This is the outer skin of a tabletop elbow exerciser, 800 a year, wiped daily. It closes the space between two side plates, 162 mm apart, and follows their edge: nose at x 0, z 68; deck at z 94; a ramp from (172, 94) to (328, 146); a rear end of 68 mm radius about (412, 78); underside at z 10.

Two 4 mm swing arms at y ±72 pass through the ramp within 60 to 142 mm from its foot. Two 2 mm plates at y ±43 pass through the rear end between 49° and 80° about its centre. A display body of 36 × 66 mm snaps in 58 mm up the ramp and 16 mm off centre. The nose's underside takes a switch (12.7 × 19 mm, long side across), a jack (M8), a fuse (M12) and a cable gland (M12) at y -14, 14, 37 and 62, all 21 mm down the slope from the nose, and an aerial (M8) at y 50, 22 mm further down. A hinge block bolts on at x 350, y ±18 (M5). From below come M6 feet at x 34 and 400, y ±54, and M4 floor screws at y ±20. The drive must go in from below. Separate bars carry leaning loads.

All the skin's bends are parallel, so it can be a single strip of sheet. I choose DC01, 1.2 mm thick: it folds and rolls easily, welds to the side plates and takes powder coat. At 800 a year, a laser and standard bending tools avoid a press tool. All openings are cut flat. Three tight corners at the nose are folded, then the ramp's 20 mm bends and the 68 mm rear end are rolled.

The strip doesn't close underneath. Its lips end at x 43 and x 388, which leaves 345 mm for the drive. They are just long enough to hold clinch nuts for feet and floor, since 1.2 mm is too thin to tap.

The arm slots are 82 × 7.5 mm, with 1.75 mm free on each side of a 4 mm arm. The rear slots are 4.5 mm wide, with 1.25 mm a side. The display's window is 0.4 mm larger than its body.

The model, in CadQuery:

```python
"""Cover."""

from math import atan2, cos, degrees, radians, sin
import cadquery as cq

PANEL_T = 1
SKIN_T = 1.2
FRAME_T = 2
ARM_T = 4
CLEAR = {2: 2.4, 3: 3.4, 4: 4.5, 5: 5.5, 6: 6.6}  # ISO 273 medium clearance holes
CLINCH = {3: (4.2, 6.3, 1.5), 4: (5.4, 7.9, 2), 6: (8.7, 11, 4)}  # self-clinching nuts: shank, body, height
LENGTH = 480
WIDTH = 168
HALF = WIDTH / 2 - PANEL_T
INSIDE = HALF - FRAME_T
BOTTOM = 10
DRUM_R = 68
DRUM = (LENGTH - DRUM_R, BOTTOM + DRUM_R)
TOP = BOTTOM + 2 * DRUM_R
DECK = 94
NOSE = (0, 68)
BROW = (16, DECK)
CHIN = (20, BOTTOM)
RAMP_FOOT = (172, DECK)
CREST = (328, TOP)
EDGE_R = 3
RAMP_R = 20
RAMP_ANGLE = degrees(atan2(CREST[1] - RAMP_FOOT[1], CREST[0] - RAMP_FOOT[0]))
CHIN_ANGLE = degrees(atan2(CHIN[0] - NOSE[0], NOSE[1] - CHIN[1]))
LIPS_X = (43, 388)  # free edges of the cover's two lips, on its underside
SLOT_ENDS = (60, 142)  # along the ramp
SLOT_W = 7.5
TIMER_AT = (58, 16)  # along and across the ramp
TIMER_BODY = (36, 66, 6)
CHIN_DOWN = 21
SWITCH_Y, JACK_Y, FUSE_Y, GLAND_Y = -14, 14, 37, 62
SWITCH_HOLE = (13.1, 19.4)
JACK_D, FUSE_D, GLAND_D = 8, 12, 12
AERIAL_AT = (22, 50)  # below the others, and across
FIXINGS_X = (34, 400)
FEET = [(x, y) for x in FIXINGS_X for y in (-54, 54)]
FLOOR_SCREWS = [(x, y) for x in FIXINGS_X for y in (-20, 20)]
ARM_IN = 70
ARM_MID = ARM_IN + ARM_T / 2
HINGE = (350, 155)
LUG_OUT = 44
BLOCK_SCREWS_Y = (-18, 18)
SECTOR_SLOT = (49, 80, 4.5)  # for each 2 mm plate through the rear end: from and to in degrees about its centre, width


def polar(radius, angle, centre=(0, 0)):
    """The point at that distance and angle from centre."""
    return (centre[0] + radius * cos(radians(angle)), centre[1] + radius * sin(radians(angle)))


RAMP = cq.Location((RAMP_FOOT[0], 0, RAMP_FOOT[1]), (0, 1, 0), -RAMP_ANGLE)
CHIN_FACE = cq.Location((NOSE[0], 0, NOSE[1]), (0, 1, 0), -90 - CHIN_ANGLE) * cq.Location((-CHIN_DOWN, 0, 0))

# side view, from the foot of the drum round to the chin
cover = (
    cq.Workplane("XZ", origin=(0, INSIDE, 0))
    .moveTo(DRUM[0], BOTTOM)
    .threePointArc((LENGTH, DRUM[1]), (DRUM[0], TOP))
    .lineTo(*CREST)
    .lineTo(*RAMP_FOOT)
    .lineTo(*BROW)
    .lineTo(*NOSE)
    .lineTo(*CHIN)
    .close()
    .extrude(2 * INSIDE)
)
cover = cover.edges("|Y").filter(lambda e: 100 < e.Center().x < 400).fillet(RAMP_R)
cover = cover.edges("|Y").filter(lambda e: e.Center().x < 100).fillet(EDGE_R)
cover = cover.faces("|Y").shell(-SKIN_T)

# opening between the lips
opening = (
    cq.Workplane("XY", origin=(0, 0, BOTTOM))
    .moveTo(sum(LIPS_X) / 2, 0)
    .rect(LIPS_X[1] - LIPS_X[0], 2 * HALF)
    .extrude(2 * SKIN_T, both=True)
)

# arm slots and timer, on the ramp
ramp_sketch = (
    cq.Sketch()
    .push([(sum(SLOT_ENDS) / 2, y) for y in (-ARM_MID, ARM_MID)])
    .rect(SLOT_ENDS[1] - SLOT_ENDS[0], SLOT_W)
    .reset()
    .push([TIMER_AT])
    .rect(TIMER_BODY[0] + 0.4, TIMER_BODY[1] + 0.4)
    .reset()
    .vertices()
    .fillet(1)
)
ramp_holes = cq.Workplane(cq.Plane(RAMP)).placeSketch(ramp_sketch).extrude(2 * SKIN_T, both=True)

# switch, jack, fuse, gland and aerial, on the chin
chin_holes = (
    cq.Workplane(cq.Plane(CHIN_FACE))
    .moveTo(0, SWITCH_Y)
    .rect(*SWITCH_HOLE)
    .moveTo(0, JACK_Y)
    .circle(JACK_D / 2 + 0.15)
    .moveTo(0, FUSE_Y)
    .circle(FUSE_D / 2 + 0.15)
    .moveTo(0, GLAND_Y)
    .circle(GLAND_D / 2 + 0.15)
    .moveTo(-AERIAL_AT[0], AERIAL_AT[1])
    .circle(JACK_D / 2 + 0.15)
    .extrude(2 * SKIN_T, both=True)
)

block_holes = (
    cq.Workplane("XY", origin=(0, 0, TOP))
    .pushPoints([(HINGE[0], y) for y in BLOCK_SCREWS_Y])
    .circle(CLEAR[5] / 2)
    .extrude(2 * SKIN_T, both=True)
)

# holes for the clinch nuts
nut_holes = (
    cq.Workplane("XY", origin=(0, 0, BOTTOM))
    .pushPoints(FEET)
    .circle(CLINCH[6][0] / 2)
    .pushPoints(FLOOR_SCREWS)
    .circle(CLINCH[4][0] / 2)
    .extrude(2 * SKIN_T, both=True)
)

cover = cover.cut(opening).cut(ramp_holes).cut(chin_holes).cut(block_holes).cut(nut_holes)

for y in (FRAME_T / 2 - LUG_OUT, LUG_OUT - FRAME_T / 2):
    sector = (
        cq.Workplane("XZ", origin=(0, y, 0))
        .polyline([DRUM, polar(2 * DRUM_R, SECTOR_SLOT[0], DRUM), polar(2 * DRUM_R, SECTOR_SLOT[1], DRUM)])
        .close()
        .extrude(SECTOR_SLOT[2] / 2, both=True)
    )
    cover = cover.cut(sector)

result = cover
```
